- Left half of a toy gearbox; the gears should be visible.
- Datum: output axis at the joint plane. x is depth into this half, y rearward, z up.
- Output hub: 5 mm journal to x 6.5, shoulder at x 4; a 2.5 mm hexagon shaft passes on outward.
- Two 1.5 × 14 mm pins (±0.5 mm) at y 10.95 and 20.9, shared equally with the other half. Their gears end at x 4; tooth force holds the rear one against this half.
- Largest gear radius: 9.25 mm.
- Motor: front at y 34, nose 6.15 × 1.6 mm, can 20.1 mm round, 15.1 mm across flats.
- Other half's ribbed dowels: 2.3 mm across, 2.9 mm long, at y −8.7 and 30.7, z ±8.2.
- Deck: underside z 11, with a 2.5 mm pin at x 11.7, y 9.5.
- Strap: clasps x 9, z −11, around y 24.
- Stall: 60 mN m at the output.
- 100,000 yearly.

Clear ABS shows the gears, and moulding puts every bearing in one piece, so the axle spacing comes from the tool. The general wall is 1.2 mm.

The output hub runs in a 5.1 mm bore. Beyond it the hole is 3.4 mm, so the hexagon's 2.9 mm corners pass clear. At stall the wheel's teeth push with 60/9 ≈ 7 N.

The floors of the pin holes lie 7.4 mm from the joint. With the same in the other half there is 14.8 mm of room, so even a 14.5 mm pin lets the joint close. The rear gear's boss stands at x 4 without end play, because the gear always leans on it; the other bearings have 0.15 mm.

The motor's nose sits in a 6.22 mm seat, which places its pinion. Two ribs crush on the can's flat to stop it twisting. The dowel bosses are cored from outside to walls of about 1.1 mm. An ear takes the deck's pin at the inner end of its slot, which stops this half moving outward. That slot runs across the draw and needs a slide.

CAD program (CadQuery, mm):

```python
"""Left housing."""

import math
import cadquery as cq

DRAFT = 0.6  # degrees
SLOPE = math.tan(math.radians(DRAFT))
PLAY = 0.2  # running, on the diameter
FINE_PLAY = 0.1
LEAD = 0.3  # lead-in chamfer
EAR_PIN_AT, EAR_PIN_D, EAR_T = (11.7, 9.5), 2.5, 1.8
STUD_HOLE = 2.1  # for the other half's dowels
MOTOR_Y, MOTOR_D, MOTOR_FLATS, CAN_L, CAP_L = 34, 20.1, 15.1, 20.5, 4.5  # FA-130 frame
NOSE_D = 6.15
NOSE_L = 1.6
MOTOR_REAR = MOTOR_Y + CAN_L + CAP_L
BOX_X, BOX_Z, BOX_FRONT, BOX_WALL, COLLAR_L = 9, 11, -11.6, 1.2, 4
COLLAR_R, COLLAR_GAP = 11.2, 4.8  # the collar is open on top, where the deck lies on the gearbox
BOX_WINDOW = (-3, 23, 4.3)  # from y, to y, half width
BOX_WAIST, BOX_EDGE_R = (3, 27.5), 2.6  # between its end blocks the long edges are rounded
EAR_RIB_Y, EAR_RIB_T, EAR_RIB_H, EAR_RIB_L = 3.2, 1, 2.6, 3.6
BOX_BOSSES = [(y, z) for y in (-8.7, 30.7) for z in (-8.2, 8.2)]
BOX_BOSS_D, SHAFT_BOSS_D, SHAFT_BOSS_X = 4.8, 5.6, 11.5
BOX_BOSS_CORE, BOX_DOWEL_DEPTH = 2.6, 3.1
NEST_PLAY, NOSE_PLAY = 0.4, 0.07  # round the can, and round the nose that places the pinion
NEST_RIB_Z, NEST_RIB_BITE = 5, 0.04  # ribs that crush on the can's flats, so that it can't yaw
SHAFT_BORE, AXLE_D, AXLE_L = 3.4, 1.5, 14  # the axles are ISO 2338 pins, shut in by the two halves
AXLE_ROOM = AXLE_L + 0.8  # between the floors of an axle's two holes, so that the halves close on the standard's longest pin
MIDDLE_M, MIDDLE_Z, OUTPUT_M, OUTPUT_Z = 0.4, 42, 0.5, 36  # tooth counts
FINE_PINION_Z = 8
MESH_SET = FINE_PLAY / 2  # the axles stand so much closer than the pitch circles ask, as the load parts the gears
MIDDLE_Y = OUTPUT_M * (FINE_PINION_Z + OUTPUT_Z) / 2 - MESH_SET
CROWN_Y = MIDDLE_Y + MIDDLE_M * (FINE_PINION_Z + MIDDLE_Z) / 2 - MESH_SET
GEAR_LEFT = -4
AXLE_BOSS_D = 4.2
END_PLAY = 0.15  # at each end; the crown gear has none on the left, where the tooth force holds it on its boss
LEFT_JOURNAL_D = 5
JOURNAL_X = 6.5


def turned(points, at):
    """A profile of (x, radius) points, turned about the line along x through at (y, z)."""
    return (
        cq.Workplane("XY")
        .polyline(points)
        .close()
        .revolve(360, (0, 0, 0), (1, 0, 0))
        .translate((0, at[0], at[1]))
    )


def boss(diameter, start, end, at=(0, 0)):
    """A round boss along x, of that diameter at start, drafted toward its end."""
    radius = diameter / 2
    return turned([(start, 0), (start, radius), (end, radius - SLOPE * abs(end - start)), (end, 0)], at)


def bore(diameter, mouth, end, at=(0, 0), slope=0.0):
    """The room of a hole along x, with a lead-in at its mouth."""
    radius, way = diameter / 2, math.copysign(LEAD, end - mouth)
    return turned(
        [
            (mouth, 0),
            (mouth, radius + LEAD),
            (mouth + way, radius - slope * LEAD),
            (end, radius - slope * abs(end - mouth)),
            (end, 0),
        ],
        at,
    )


def socket(diameter, mouth, end, at=(0, 0)):
    """A drafted hole. What is pressed into it has the same taper."""
    return bore(diameter, mouth, end, at, SLOPE)


def drafted_block(y0, y1, half_height, depth, corner=0.0):
    """A block that rises along +x from the housing's joint."""
    base = cq.Workplane("YZ", origin=(0, (y0 + y1) / 2, 0))
    if corner:
        outline = cq.Sketch().rect(y1 - y0, 2 * half_height).vertices().fillet(corner)
        return base.placeSketch(outline).extrude(depth, taper=DRAFT)
    return base.rect(y1 - y0, 2 * half_height).extrude(depth, taper=DRAFT)


def motor_round(radius, y0, y1, depth):
    """Half a round along y, flat at x = depth, with drafted ends."""
    cylinder = cq.Workplane("XZ", origin=(0, y0 - 1, 0)).circle(radius).extrude(-(y1 - y0 + 2))
    return drafted_block(y0, y1, radius + 1, depth).intersect(cylinder)


def front_block(wall, height, depth):
    """The block that curves round the output wheel, on the outside with a lobe round each boss."""
    start, end = BOX_BOSSES[0][0] + wall / 2, BOX_WAIST[0] - wall
    limits = drafted_block(end - 2 * BOX_Z, end, height, depth)
    wheel_round = boss(2 * (-BOX_FRONT - wall), 0, depth).intersect(limits)
    if wall:
        return drafted_block(start, end, height, depth).union(wheel_round)

    block = limits.cut(
        cq.Workplane("XZ", origin=(0, start, 0)).rect(4 * BOX_Z, 4 * BOX_Z).extrude(2 * BOX_Z)
    )
    corner = BOX_Z - BOX_BOSSES[1][1]
    for y, z in BOX_BOSSES[:2]:
        # Half a round, flat against the block
        lobe = (
            cq.Workplane("XZ", origin=(0, y, z))
            .polyline([(0, 0), (0, corner), (depth, corner - SLOPE * depth), (depth, 0)])
            .close()
            .revolve(180, (0, 0, 0), (1, 0, 0))
        )
        block = block.union(lobe)
    return block.union(wheel_round)


def box_shape(wall=0.0):
    """The gear room's outside, or with a wall its inside: a front block that curves round the output wheel, a waist with rounded edges, a rear block."""
    depth, height, rear = BOX_X - wall, BOX_Z - wall, MOTOR_Y - NOSE_L if wall else MOTOR_Y
    corner = BOX_Z - BOX_BOSSES[1][1]
    waist = (
        drafted_block(0, BOX_BOSSES[-1][0], height, depth)
        .faces(">X")
        .edges("|Y")
        .fillet(BOX_EDGE_R - wall)
    )
    return waist.union(front_block(wall, height, depth)).union(
        drafted_block(BOX_WAIST[1] + wall, rear, height, depth, corner - wall)
    )


def housing_body():
    return box_shape().union(motor_round(COLLAR_R, MOTOR_Y - NOSE_L, MOTOR_Y + COLLAR_L, BOX_X))


def ear_slot():
    """The deck's pin stands at its inner end, and so keeps the two halves shut."""
    width = EAR_PIN_D + PLAY
    return (
        cq.Workplane("XY", origin=(EAR_PIN_AT[0] + 0.3, EAR_PIN_AT[1], 0))
        .slot2D(0.6 + width, width)
        .extrude(BOX_Z + 1)
    )


def ear():
    tip, y, under = EAR_PIN_AT[0] + 3.3, EAR_PIN_AT[1], BOX_Z - EAR_T
    root = BOX_X - BOX_EDGE_R - 0.5
    plan = (
        cq.Workplane("XY")
        .polyline([(root, y - 7.5), (tip, y - 4), (tip, y + 4), (root, y + 7.5)])
        .close()
        .extrude(BOX_Z + 1)
        .edges("|Z and >X")
        .fillet(3)
        .cut(ear_slot())
    )
    part = (
        cq.Workplane("YZ", origin=(0, y, BOX_Z - EAR_T / 2))
        .rect(20, EAR_T)
        .extrude(tip + 1, taper=DRAFT)
        .intersect(plan)
    )
    # A rib on each side of the slot
    for way in (-1, 1):
        rib = (
            cq.Workplane("XZ", origin=(0, y + way * EAR_RIB_Y, 0))
            .polyline([(BOX_X - 0.5, under - EAR_RIB_H), (BOX_X + EAR_RIB_L, under + 0.3), (BOX_X - 0.5, under + 0.3)])
            .close()
            .extrude(EAR_RIB_T / 2, both=True)
        )
        part = part.union(rib)
    return part


def nest_ribs():
    """Two sharp ribs along the nest's flat."""
    flat = (MOTOR_FLATS + NEST_PLAY) / 2
    return (
        cq.Workplane("XZ", origin=(0, MOTOR_Y + 1, 0))
        .pushPoints([(flat, -NEST_RIB_Z), (flat, NEST_RIB_Z)])
        .polygon(4, 2 * (NEST_PLAY / 2 + NEST_RIB_BITE))
        .extrude(1.2 - COLLAR_L)
    )


def housing_half(gear_end, crown_play, journal, bearing_end):
    """What both halves share, drawn on the +x side of the joint. The output wheel's hub runs in the front boss; the shaft passes clear."""
    room = BOX_X - BOX_WALL
    nest = motor_round((MOTOR_D + NEST_PLAY) / 2, MOTOR_Y - 0.12, MOTOR_REAR, (MOTOR_FLATS + NEST_PLAY) / 2)
    nose = cq.Workplane("XZ", origin=(0, MOTOR_Y - 3, 0)).circle((NOSE_D + NOSE_PLAY) / 2).extrude(-3)
    window = (
        cq.Workplane("XY", origin=(0, (BOX_WINDOW[0] + BOX_WINDOW[1]) / 2, 0))
        .rect(2 * BOX_WINDOW[2], BOX_WINDOW[1] - BOX_WINDOW[0])
        .extrude(BOX_Z + 1, both=True)
        .edges("|Z")
        .fillet(2.5)
    )
    collar_gap = cq.Workplane("XY", origin=(0, MOTOR_Y - 0.3, MOTOR_FLATS / 2)).box(
        COLLAR_GAP, 2 * COLLAR_L, BOX_Z, centered=(True, False, False)
    )
    above = cq.Workplane("XY", origin=(0, 0, BOX_Z)).rect(200, 200).extrude(BOX_Z)

    half = (
        housing_body()
        .union(ear())
        .cut(box_shape(BOX_WALL))
        .cut(nest)
        .union(nest_ribs())
        .cut(nose)
        .cut(window)
        .cut(collar_gap)
        .cut(above)
    )
    for at in BOX_BOSSES:
        half = half.union(boss(BOX_BOSS_D, room, 0, at))
        half = half.cut(boss(BOX_BOSS_CORE, BOX_X, BOX_DOWEL_DEPTH, at))
    half = (
        half.union(boss(journal + 2 * BOX_WALL, room, gear_end + END_PLAY))
        .union(boss(SHAFT_BOSS_D, BOX_X, SHAFT_BOSS_X))
        .cut(bore(journal + FINE_PLAY, gear_end + END_PLAY, bearing_end))
        .cut(socket(SHAFT_BORE, bearing_end, SHAFT_BOSS_X))
    )
    for y, face in ((MIDDLE_Y, gear_end + END_PLAY), (CROWN_Y, gear_end + crown_play)):
        half = half.union(boss(AXLE_BOSS_D, room, face, (y, 0)))
        half = half.cut(bore(AXLE_D, face, AXLE_ROOM / 2, (y, 0)))
    return half


def make_left_housing():
    """With the four dowel holes. Mirrored at the end, so that the brief's depth x runs along -x in the finished part."""
    half = housing_half(-GEAR_LEFT, 0, LEFT_JOURNAL_D, JOURNAL_X + 0.5)
    for at in BOX_BOSSES:
        half = half.cut(socket(STUD_HOLE, 0, BOX_DOWEL_DEPTH, at))
    return half.mirror("YZ")


result = make_left_housing()
```
